The dark plate at the front of a toy robot's back pack looks bare at its upper right corner, behind the shoulder, and wants a light-coloured trim piece that reads as bolted-on armour; we can't paint. The plate is 1.1 mm thick and has a 1.66 mm through hole there, which is the datum: on the plate's rear face the top edge is 2.3 mm above the hole and the outer edge, at 2 mm below the top, is 2.6 mm outward; from there it leans in by 0.6 up to the top and runs out by 0.14 per mm downward, while bevelled edges make the front face 0.4 mm smaller all round. It carries no load beyond a child's fingernail. 200,000 a year are needed.

With no paint, the contrast has to come from a separate white piece, moulded in ABS. It's 4.1 mm wide, 4 high and 1.6 thick, and its top edge and the upper half of its outer edge follow the plate's rear outline, while the lower half runs straight down and ends 0.3 mm inside it. It therefore overhangs the bevelled front by up to 0.4 mm, and the pack's silhouette runs through unbroken.

The armour look comes from relief: a stepped groove 0.3 mm wide and 0.25 deep, and a slot 1.2 mm high and 0.5 deep that leaves 1.1 mm behind it. All of it faces forward, so a plain two-part mould makes it, parted at the flat back.

A 1.6 mm peg on the back goes through the plate with 0.06 mm of room for glue and ends 0.2 mm past it. One round peg doesn't set the angle, so the assembler lines the piece up by the plate's top edge while the glue sets; the outer edge leans 8 degrees lower down and would twist it.

CAD program (build123d, mm):

```python
"""Shoulder fitting right, for the robot's own right (-x); drawn as the left one, then mirrored.

It is drawn in its place on the robot: y runs to the rear, z up from the floor, and x = 0 is the robot's middle.
The plate's hole is at x = -11.7, z = 72.9; the plate's front face is at y = 13.7, its rear face at y = 14.8.
"""

import math
from build123d import *

WALL = 1.1
PEG = 1.6
PACK_Y = 13.7
FITTING = [(10.2, 71.2), (14.3, 71.2), (14.3, 73.2), (13.7, 75.2), (10.2, 75.2)]
FITTING_SEAM = [(10.2, 74.4), (13.2, 74.4), (13.2, 73.3), (13.9, 73.3), (13.9, 71.2)]
FITTING_T, FITTING_PEG = 1.6, (11.7, 72.9)
SPOT = {"X": lambda u, v, w: Vector(w, u, v), "Y": lambda u, v, w: Vector(u, w, v), "Z": lambda u, v, w: Vector(u, v, w)}
SUBTRACT = Mode.SUBTRACT


def tan(a):
    return math.tan(math.radians(a))


def inset(outline, by):
    """A polygon with its sides moved inward."""
    sides = list(zip(outline, outline[1:] + outline[:1]))
    hand = math.copysign(1, sum(a[0] * b[1] - b[0] * a[1] for a, b in sides))
    normals = [Vector(a[1] - b[1], b[0] - a[0]).normalized() * hand for a, b in sides]
    mitres = [(m + n) / (1 + m.dot(n)) for m, n in zip(normals[-1:] + normals, normals)]
    return [(u + by * m.X, v + by * m.Y) for (u, v), m in zip(outline, mitres)]


def between(lower, upper):
    """The flat-faced solid between two polygons with parallel sides."""
    flanks = [[lower[k - 1], lower[k], upper[k], upper[k - 1]] for k in range(len(lower))]
    return Solid(Shell([Face(Wire.make_polygon(corners)) for corners in (lower, upper, *flanks)]))


def prism(axis, outline, start, end, draft=0.0):
    """An outline drawn along an axis; with draft it narrows toward its end."""
    far = inset(outline, abs(end - start) * tan(draft))
    return between([SPOT[axis](*p, start) for p in outline], [SPOT[axis](*p, end) for p in far])


def block(axis, us, vs, start, end, draft=0.0):
    return prism(axis, [(us[0], vs[0]), (us[1], vs[0]), (us[1], vs[1]), (us[0], vs[1])], start, end, draft)


def turned(profile):
    """A profile of (radius, z) revolved about z."""
    with BuildPart() as part:
        with BuildSketch(Plane.XZ):
            with BuildLine():
                Polyline(profile, close=True)
            make_face()
        revolve(axis=Axis.Z)
    return part.part.solid()


def peg(axis, at, d, start, end, lead=0.25):
    """A peg with a lead-in at its end."""
    long = abs(end - start)
    return Plane(SPOT[axis](*at, start), z_dir=SPOT[axis](0, 0, end - start)) * turned([(0, 0), (d / 2, 0), (d / 2, long - lead), (d / 2 - lead, long), (0, long)])


PLATE_Y = PACK_Y + WALL


def make_shoulder_fitting_left():
    front = PACK_Y - FITTING_T
    with BuildPart() as fitting:
        add(prism("Y", FITTING, front, PACK_Y))
        for (u0, v0), (u1, v1) in zip(FITTING_SEAM, FITTING_SEAM[1:]):
            add(block("Y", (min(u0, u1) - 0.15, max(u0, u1) + 0.15), (min(v0, v1) - 0.15, max(v0, v1) + 0.15), front - 1, front + 0.25), mode=SUBTRACT)
        add(block("Y", (FITTING[0][0] - 1, 13.1), (71.6, 72.8), front - 1, front + 0.5), mode=SUBTRACT)
        add(peg("Y", FITTING_PEG, PEG, PACK_Y, PLATE_Y + 0.2))
    return fitting.part


part = make_shoulder_fitting_left()
plane = Plane.YZ

with BuildPart() as other:
    add(part.mirror(plane))

result = other.part
```
